A carriage slides on square rails with bronze liners, and its welded frame never comes out exactly to size. This part fills the gap behind a liner so that the running play can be set. The gap is nominally 2 mm and varies from 0 to 4 mm.

The liner's back is 200 × 60 mm. From its centre, two M12 screws pass at 60 mm to either side along its length, and grease comes through the centre to a 5 mm hole in the liner. The worst load is about 26 kN, pressing squarely. There are eight places on each machine, 240 a year, out of doors among grease and mud.

The shim is squeezed between two flat faces, so it should support the whole liner. I make it 200 × 60 mm, the liner's own outline. The pressure is then 26,000 / 12,000 = 2.2 MPa, which mild steel carries easily and without creeping as a plastic shim might.

It is laser cut from S235 sheet and zinc plated against rust. The pack is nominally 2 mm thick and is drawn as one leaf; leaves of 1 and 0.5 mm with the same outline make it up to suit each frame.

The screw holes are 13.5 mm, so the M12 screws locate the shim loosely and never bind in it. The central hole is 10 mm, twice the liner's grease hole, so a small shift of the shim can't close the grease's way.

The part in CadQuery (millimetres):

```python
"""Liner shim."""

import cadquery as cq

CLEARANCE = {6: 6.6, 8: 9, 10: 11, 12: 13.5, 16: 17.5, 20: 22}  # screw holes
SHIM = 2  # nominal, behind a liner; each pack of 1 and 0.5 leaves is made up to suit the weldment, 0 to 4 thick, and is drawn as one leaf
NIPPLE_THREAD = 10
LINER_WIDTH = 60
SHORT_LINER = 200
SHORT_LINER_HOLES = (-60, 60)

length = SHORT_LINER
width = LINER_WIDTH

result = (
    cq.Workplane("XY")
    .rect(length, width)
    .extrude(SHIM)
    .faces(">Z")
    .workplane(origin=(0, 0, SHIM))
    .hole(NIPPLE_THREAD)
    .pushPoints([(x, 0) for x in SHORT_LINER_HOLES])
    .hole(CLEARANCE[12])
)
```
